Four equal brushes share one rocking shaft under a pool robot and loosen dirt across its width. The steel shaft is 8 mm across, with a flat on top that leaves 7 mm and runs for 272 mm. Its centre is 22 mm above the floor, less up to 1 mm as the machine's treads sink in. It rocks 22° each way, nine times a second. The machine's underside is 13.5 mm above the shaft's centre. It presses on the floor with only 16 N, nearly all of which its treads need for grip. Worn brushes are changed by hand. The annual quantity is 80,000.

The brush must touch the floor without lifting the machine off its treads, so its blades have to bend easily. Each is 1 mm thick and 5.4 mm wide at its root and about 16 mm long below the sleeve, and its tip just reaches the floor, 22 mm under the shaft. An estimated 2 N bends all the blades of the four brushes.

Six blades stand in each of two rows. The rows are staggered by one blade's width, so the strips left between their tips are only about 0.4 mm wide.

A sleeve of 14 mm holds the blades. Its bore is 3 % under the shaft's size and has a flat to match, so TPU grips by stretch and cannot turn. At 66 mm long on a 68 mm pitch, neighbours stay 2 mm apart. Two mould slides meet in the bore, which is short enough for them in this length.

The model, in FreeCAD:

```python
"""Brush. One of four soft lengths; the origin lies on the shaft."""

import math
import FreeCAD as App
import Part
from FreeCAD import Vector

FINE_DRAFT = 0.6  # on the blades; the bore has none
STRETCHED = 0.97  # bore of a soft piece, as a share of what it grips
BRUSH_Z = 22
BRUSH_L = 66
BRUSH_SLEEVE_D = 14
BRISTLES, BRISTLE_W, BRISTLE_T, BRISTLE_ROW = 6, 5.4, 1, 3.2
SHAFT_D = 8
SHAFT_FLAT = 7


def tan(degrees):
    return math.tan(math.radians(degrees))


def oblong(length, width, z):
    x, y = length / 2, width / 2
    return Part.makePolygon([Vector(-x, -y, z), Vector(x, -y, z), Vector(x, y, z), Vector(-x, y, z), Vector(-x, -y, z)])


pitch = (BRUSH_L - BRISTLE_W - 1) / (BRISTLES - 0.5)
sleeve = Part.makeCylinder(BRUSH_SLEEVE_D / 2, BRUSH_L, Vector(0, -BRUSH_L / 2, 0), Vector(0, 1, 0))

taper = 2 * (BRUSH_Z - 5) * tan(FINE_DRAFT)
bristle = Part.makeLoft([oblong(BRISTLE_T, BRISTLE_W, -5), oblong(BRISTLE_T - taper, BRISTLE_W - taper, -BRUSH_Z)], True, True)
bristles = []
for way in (-1, 1):
    for i in range(BRISTLES):
        y = way * pitch / 4 + (i - (BRISTLES - 1) / 2) * pitch
        bristles.append(bristle.translated(Vector(way * BRISTLE_ROW, y, 0)))

r = SHAFT_D * STRETCHED / 2
flat = SHAFT_FLAT - SHAFT_D / 2  # lies on the shaft's flat
x = math.sqrt(r**2 - flat**2)
left, bottom, right = Vector(-x, -BRUSH_L, flat), Vector(0, -BRUSH_L, -r), Vector(x, -BRUSH_L, flat)
outline = Part.Wire([Part.Arc(left, bottom, right).toShape(), Part.LineSegment(right, left).toShape()])
bore = Part.Face(outline).extrude(Vector(0, 2 * BRUSH_L, 0))

result = sleeve.multiFuse(bristles).cut(bore)
Part.show(result)
```
